The magnet coil of our contactor needs a former: 21,500 turns of 0.06 mm enamelled copper wire, with copper filling no more than 0.55 of the winding space. The copper may reach 145 °C, on a 230 V supply.

The former sits on a pole plate, which is the datum, and a yoke closes the space 23.2 mm in front of it. The iron on the axis is 12 mm across. The yoke's legs are 33 mm apart, above and below, and its bridge is 16 mm wide. To left and right there is 14 mm from the axis, except at the lower left: there a post, 8.5 to 13.5 mm below the axis, stands 11.2 mm to the left of it and reaches 18.3 mm in front of the plate.

The plate has two 3 mm holes, 11 mm above and below the axis. Two 0.8 mm pins point right, 1.2 mm in front of the plate and 12.5 mm above and below the axis; a circuit board is soldered on them.

Left of the yoke, a window centred 11.5 mm left and 11 mm below the axis must show red when the flag, which rocks 14.3 mm left of the axis, has swung out of it. The former must not rattle. 300,000 a year.

The copper itself takes 21,500 × 0.00283 = 61 mm². A winding space 19.5 mm long and 6.2 mm deep gives 121 mm², a fill of 0.50.

Glass-filled polyester, moulded in red, insulates the wire and provides the signal colour. The barrel is 14.2 mm outside, with a bore that tapers from 12.6 mm to ease it off the mould's core and still clears the iron.

The rear flange is 2.4 mm thick, because it grips the two pins over 4 mm of length. It also has slots that lead the wire's ends out from under the winding. The front flange is 1.1 mm, with its lower left corner extended to 13.9 mm behind the window.

Two pegs of 2.85 mm enter the plate's holes and stop the bobbin from turning. Four pips are crushed by the yoke and take up the play along the axis. At 0.2 mm high they would make the bobbin 23.0 + 0.2 = 23.2 mm long: they would only touch the yoke, and a bobbin moulded slightly short would rattle. So they are 0.4 mm high on a body 23.0 mm long, 23.4 mm in all, which gives the yoke 0.2 mm to crush. Side slides form the winding space and pin holes.

The model, in CadQuery:

```python
"""Bobbin. X runs right, Y up and Z forward; the pole plate's front face is at Z = BOBBIN, 28.2 mm from the origin."""

import math
import cadquery as cq

DRAFT = 0.5
IRON = 3
YOKE_W = 16
PLATE = 25.2
PEG_Y = 11
PEG_D = 3
YOKE_Z = 51.4
CORE_D = 12
BOBBIN = PLATE + IRON
BARREL_D = 14.2
FLANGE_D = 27.4
FLANGE = (22, 30)
REAR_FLANGE = 2.4
FRONT_FLANGE = 1.1
PIP = 0.2  # from the body to the yoke
CRUSH = 0.2  # what the pips have beyond that
COIL_Z, COIL_TOP, LEAD_Y = BOBBIN + REAR_FLANGE, YOKE_Z - PIP - FRONT_FLANGE, 7.7
PIN_D = 0.8
PIN_Y = 12.5
PIN_Z = BOBBIN + REAR_FLANGE / 2
PIN_FROM = 7
FLAG_X = -14.3


front = YOKE_Z - PIP
rear_plane = cq.Workplane("XY", origin=(0, 0, BOBBIN))
front_plane = cq.Workplane("XY", origin=(0, 0, front))

bobbin = rear_plane.circle(FLANGE_D / 2).extrude(front - BOBBIN)
bobbin = bobbin.union(rear_plane.rect(*FLANGE).extrude(front - BOBBIN))

# this red corner shows in the window when the flag has gone
corner = (
    cq.Workplane("XY", origin=(FLAG_X / 2 + 0.2, -FLANGE[1] / 4, COIL_TOP))
    .rect(-FLAG_X - 0.4, FLANGE[1] / 2)
    .extrude(front - COIL_TOP)
)
bobbin = bobbin.union(corner)

# the winding space opens outward by the draft on both sides
flare = 15 * math.tan(math.radians(DRAFT))
winding = (
    cq.Workplane("XZ")
    .polyline([
        (-15, COIL_Z - flare),
        (0, COIL_Z),
        (15, COIL_Z - flare),
        (15, COIL_TOP + flare),
        (0, COIL_TOP),
        (-15, COIL_TOP + flare),
    ])
    .close()
    .extrude(FLANGE_D, both=True)
)
bobbin = bobbin.cut(winding)

bobbin = bobbin.union(rear_plane.circle(BARREL_D / 2).extrude(front - BOBBIN))
bore = (
    cq.Workplane(cq.Plane((0, 0, front), (1, 0, 0), (0, 0, -1)))
    .circle((CORE_D + 0.6) / 2)
    .extrude(front - BOBBIN, taper=DRAFT)
)
bobbin = bobbin.cut(bore)

# slots that take the leads out under the winding
slots = (
    cq.Workplane(cq.Plane((FLANGE_D / 2, 0, COIL_Z - 0.5), (0, 1, 0), (-1, 0, 0)))
    .pushPoints([(LEAD_Y, 0), (-LEAD_Y, 0)])
    .rect(1.25, 1.5)
    .extrude(FLANGE_D / 2, taper=DRAFT)
)
bobbin = bobbin.cut(slots)

# pips for the yoke to crush when it is staked
pips = (
    front_plane
    .rarray(YOKE_W - 4, 2 * PEG_Y, 2, 2)
    .circle(1.2 / 2)
    .extrude(PIP + CRUSH, taper=45)
)
bobbin = bobbin.union(pips)

pegs = (
    cq.Workplane(cq.Plane((0, 0, BOBBIN), (1, 0, 0), (0, 0, -1)))
    .pushPoints([(0, PEG_Y), (0, -PEG_Y)])
    .circle((PEG_D - 0.15) / 2)
    .extrude(1.1, taper=3)
)
bobbin = bobbin.union(pegs)

pin_holes = (
    cq.Workplane("YZ", origin=(PIN_FROM, 0, PIN_Z))
    .pushPoints([(PIN_Y, 0), (-PIN_Y, 0)])
    .circle((PIN_D - 0.01) / 2)
    .extrude(6)
)
bobbin = bobbin.cut(pin_holes)

result = bobbin
```
